Each end of a three-cell AAA pack needs a terminal that presses on one cell and passes its current to a wire.

Datum: the top inner edge of the battery bay's end wall. The wall leans 3° and is 1.8 mm thick.
- The cell's end face is 2.9 mm in from the wall, its axis 10.3 mm down. Cell length varies by about 1 mm.
- The bay's roof, 1.8 mm thick, has an opening 6.6 mm wide and 2.4 mm deep against the wall. The terminal goes in through it from above, with its wire already soldered on, and must then stay.
- A slit in the wall, 3.3 mm wide and open at the top, ends 12.75 mm down.
- Free space: 1.35 mm above the roof, 4.4 mm beyond the wall's outer face.
- Force on the cell at least 2 N; current 0.1 A.
- Quantity: 200,000 a year.

The terminal has to be spring, conductor and solder tag in one, so it is 0.4 mm phosphor bronze, nickel plated and folded in a progressive die.

It is a hairpin 6 mm wide. The back lies against the wall, and the fold stands just above the roof. The leaf slopes inward until it meets the cell 2.9 mm from the wall. That is further out than the 2.4 mm opening, so the leaf snaps under the roof and cannot rise by itself. Its lower end turns back toward the wall, to lead the cell in.

The leaf is 11.2 mm long, and the 1.7 mm across the fold bends with it. So 1 mm of travel gives at most 110,000 × 0.032/(11.2³/3 + 1.7 × 11.2²) = 5.2 N, and less where the back flexes too.

The model shows the leaf as it sits on a cell. A part folded to that shape would only touch the cell and miss the 2 N almost wholly. So the die also bends the leaf 8.2° further open than drawn, 2 mm down, just under the roof. The cell then pushes it back by 8.2 × sin 8.2° = 1.17 mm, which gives 6.0 N at most. Opened at the fold instead, by 6°, the leaf would stand 2.5 mm out at the roof's underside, and the edge of the 2.4 mm opening would hold it back from a short cell. An equal leaf presses on the cell's other end, so a cell 1 mm shorter takes 0.5 mm from each: 0.67 mm is left. That other leaf belongs to the contact that joins two cells. Its designer is asked for the same 0.4 mm strip, hairpin and 8.2° bend; these sums count on it.

The short cell sets the thickness. A 0.3 mm strip would press on it with 0.67 × 110,000 × 0.0135/(11.2³/3 + 1.8 × 11.2²) = 1.4 N at most, and miss the 2 N. At 0.4 mm, even if the back flexes as much as the leaf, it gets 0.67 × 110,000 × 0.032/(2 × 11.2³/3 + 1.7 × 11.2²) = 2.05 N. A full-length cell gets 6.0 N at most, which bends the strip to 6.0 × 11.2/0.16 = 420 MPa; hard phosphor bronze takes that. Outside, the hairpin is 2.1 mm wide at the fold and 2.3 mm at the roof's underside, so it fits the 2.4 mm opening.

At the bottom the strip narrows to a 3 mm tag that goes out through the slit and rests on its end. A 1.5 mm hole takes the wire. The folds have 0.6 mm inside radii, one and a half times the thickness, and run across the rolling direction, where hard strip bends best.

The model, in FreeCAD:

```python
"""End contact, drawn with its leaf as it sits on a cell; the die bends the leaf 8.2 degrees further open, 2 mm down, just under the roof."""

import FreeCAD as App
import Part
from FreeCAD import Vector

CELL_PITCH = 11.4
CONTACT_T = 0.4  # 0.3 would press too lightly on a short cell
CONTACT_R = 0.6
CONTACT_W = 6
TAG_W, TAG_Z, TAG_HOLE, TAG_HOLE_Y, BACK_Z, SLIT_Z = 3, -12.55, 1.5, 4.1, -11.5, -0.2
CONTACT_LINE = [(5.6, TAG_Z), (-0.2, TAG_Z), (-0.2, 0.95), (-1.9, 0.95), (-2.71, -10.2), (-0.85, -13.9)]  # middle of the strip: tag, back, fold, leaf, lead-in


def contact_width(leaves):
    return CONTACT_W + (leaves - 1) * CELL_PITCH


def strip_side(offset):
    """Corners of the contact line moved sideways, to the left for a positive offset."""
    points = [Vector(y, z, 0) for y, z in CONTACT_LINE]
    along = [(b - a).normalize() for a, b in zip(points, points[1:])]
    normals = [Vector(-d.y, d.x, 0) for d in along]
    corners = []
    for p, m, n in zip(points, normals[:1] + normals, normals + normals[-1:]):
        q = p + (m + n) * (offset / (1 + m.dot(n)))
        corners.append((q.x, q.y))
    return corners


def round_bends(body, corners, radius):
    edges = [
        min(body.Edges, key=lambda e: e.CenterOfMass.distanceToPoint(Vector(0, y, z)))
        for y, z in corners
    ]
    return body.makeFillet(radius, edges)


leaves = 1

left, right = strip_side(CONTACT_T / 2), strip_side(-CONTACT_T / 2)
width = contact_width(leaves)
outline = [Vector(-width / 2, y, z) for y, z in left + right[::-1]]
strip = Part.Face(Part.makePolygon(outline + outline[:1])).extrude(Vector(width, 0, 0))
# the first bend turns right, the others left
strip = round_bends(strip, right[1:2] + left[2:-1], CONTACT_R)
strip = round_bends(strip, left[1:2] + right[2:-1], CONTACT_R + CONTACT_T)

if leaves == 2:
    slit_w = CELL_PITCH - CONTACT_W
    slit = Part.makeBox(slit_w, 6, 15, Vector(-slit_w / 2, -CONTACT_T - 0.1 - 6, SLIT_Z - 15))
    strip = strip.cut(slit)

tag_sides = [
    Part.makeBox(10, 8, 3, Vector(x, -CONTACT_T - 0.1, BACK_Z - 3))
    for x in (-TAG_W / 2 - 10, TAG_W / 2)
]
tag_hole = Part.makeCylinder(TAG_HOLE / 2, 1, Vector(0, TAG_HOLE_Y, TAG_Z - 0.5))

result = strip.cut(tag_sides).cut(tag_hole)
Part.show(result)
```
